A shoulder servo in a small robot lies on its side with one ear of its flange against an upright seat. Hold that ear there. Take the datum at the 1.6 mm pilot hole in the seat's flat top: x toward the robot's outside, z up, in mm. The seat's upright face is at x −2.8. The ear is 2.5 thick, so its free face is at x −5.3; it spans z −12.7 to −0.5 and y −3 to 1.8. The servo's case begins at y −3 and runs away from the ear. The torso's wall leaves room to x 3. A driver can come only from above. The arm and its load weigh 0.2 N and act about 19 beyond the seat, so they rock the ear with some 0.3 N. Robots are used indoors. Two sit in each, 200 a year, and one shape should serve left and right.

Since the driver comes from above and the ear must be pressed sideways, the part is an angle. Its top lies on the seat under one 2 mm tapping screw, and its leg hangs down behind the ear.

The leg is 3 mm thick and reaches the ear's full depth, to z −12.7. Its face lies exactly at the ear's, without play, so the foot is bevelled by 0.8 over 1.6 mm to slide on. The top is 2.2 mm thick and ends at x 2.4, short of the wall. At 5.6 mm wide, the leg passes the case by 0.2 mm. It is symmetric about its middle, so it fits both shoulders.

Bending gathers in the corner. I print it solid in PLA, lying on its side, so that the layers run round the corner and don't part across it.

The model, in OpenSCAD:

```openscad
// Servo clamp.

$fn = 96;
eps = 0.01;

LEAD_IN = 0.4;
CLEAR_D = 2.4;
SERVO_W = 12.2;
COVER_H = 4;
FLANGE_T = 2.5;
FLANGE_DROP = 4.3;
FLANGE_TOP = -COVER_H - FLANGE_DROP;
FLANGE_UNDER = FLANGE_TOP - FLANGE_T;
SHOULDER_Z = -9.5;
SHOULDER_X = 41.1;
SEAT_Z = -2.9;
// the screw's x and y from the neck's axis, the clamp's width, and how thick its top and its leg are
CLAMP_AT = [35.6, 9];
CLAMP_W = 5.6;
CLAMP_T = 2.2;
CLAMP_LEG = 3;
CLAMP_R = 1;

// It lies on the top of a shoulder servo's seat, and its leg holds the flange against that seat; the origin is under its screw
face = SHOULDER_X + FLANGE_UNDER - CLAMP_AT[0];
foot = SHOULDER_Z - SERVO_W / 2 - SEAT_Z;
end = CLEAR_D;

// Points of an arc about c, from angle a0 to a1
function arc(c, r, a0, a1, n = $fn / 4) =
    [for (i = [0:n]) let (a = a0 + (a1 - a0) * i / n) c + r * [cos(a), sin(a)]];

module clamp() {
    difference() {
        rotate([90, 0, 0])
            linear_extrude(CLAMP_W, center = true)
                polygon(concat(
                    [[end, 0], [end, CLAMP_T]],
                    arc([face - CLAMP_LEG + CLAMP_R, CLAMP_T - CLAMP_R], CLAMP_R, 90, 180),
                    [
                        [face - CLAMP_LEG, foot],
                        [face - 2 * LEAD_IN, foot],
                        [face, foot + 4 * LEAD_IN],
                        [face, 0]
                    ]
                ));
        translate([0, 0, -eps])
            cylinder(d = CLEAR_D, h = CLAMP_T + 2 * eps);
    }
}

clamp();
```
